The electrics box of a mower is closed by a 2 mm lid that drops between two side plates, and along each plate something must carry the foam that seals the lid's edge. From the mower's front face and the ground, the lid's outside stands upright at 1,120 mm up to a height of 450, slopes to 1,055 at 625, then runs level to the front; the foam is 13 wide and 3 thick and must be squeezed to 2. The seat has to meet the rear plate, whose top edge is 430 high and whose outer face is at 1,116, and the front wall's flange, which ends at 961 with its top at 621. It bears only the foam's pressure, in damp air and vibration, and 600 are made a year.

The seat has to lie 4 mm inside the lid's outer contour: 2 for the lid and 2 for the squeezed foam. That puts it flush with the rear plate at 1,116 and with the wall's flange at 621, so the seal runs on without a step.

A strip of 2 mm DC01 is enough for foam pressure. It is laser-cut and folded twice, about 20 degrees at the knee and 70 at the top, with a 2 mm inside radius. Folding keeps the sealing face in one piece; three welded strips would leave gaps at the corners. As drawn, the lid is folded round 2 mm inside as well, which opens the gap at the top fold from 2 mm to 2.9; the 3 mm foam is hardly squeezed there and doesn't seal. So I ask the lid's designer for an inside radius of 6 mm before the parts are made; it then shares its centre with the seat's 4 mm outer radius, and the gap stays 2 mm round both folds. At 15 mm wide it carries the 13 mm foam with a little edge to spare, and takes little from the box's opening. It has no holes, because it is welded to the side plate along one edge. Both sides use the same piece.

The part in CadQuery (millimetres):

```python
"""Lid ledge."""

import math
import cadquery as cq

SHEET = 2
BOX_Y = 935
BOX_TOP = 625
BOX_DEPTH = 120
BACK_Y = 1120
KNEE_Z = 450
REAR_PLATE_Z = (355, 430)
SEAL_T = 2
LEDGE_W = 15
LID_SCREW_Y = BOX_Y + 14
WALL_FLANGE_Y = LID_SCREW_Y + 12
LID_SLOPE = math.atan2(BACK_Y - BOX_Y - BOX_DEPTH, BOX_TOP - KNEE_Z)


def lid_line(depth, low, front):
    """The lid's contour, so deep inside it, from the height low to y = front."""
    return [(BACK_Y - depth, low), (BACK_Y - depth, KNEE_Z - depth * math.tan(LID_SLOPE / 2)),
            (BOX_Y + BOX_DEPTH - depth * math.tan(math.pi / 4 - LID_SLOPE / 2), BOX_TOP - depth), (front, BOX_TOP - depth)]


outer = lid_line(SHEET + SEAL_T, REAR_PLATE_Z[1], WALL_FLANGE_Y)
inner = lid_line(2 * SHEET + SEAL_T, REAR_PLATE_Z[1], WALL_FLANGE_Y)

ledge = cq.Workplane("YZ").polyline(outer + inner[::-1]).close().extrude(LEDGE_W / 2, both=True)

# Bends
for line, radius in ((outer, 2 * SHEET), (inner, SHEET)):
    for y, z in line[1:3]:
        ledge = ledge.edges(cq.selectors.NearestToPointSelector((0, y, z))).fillet(radius)

result = ledge
```
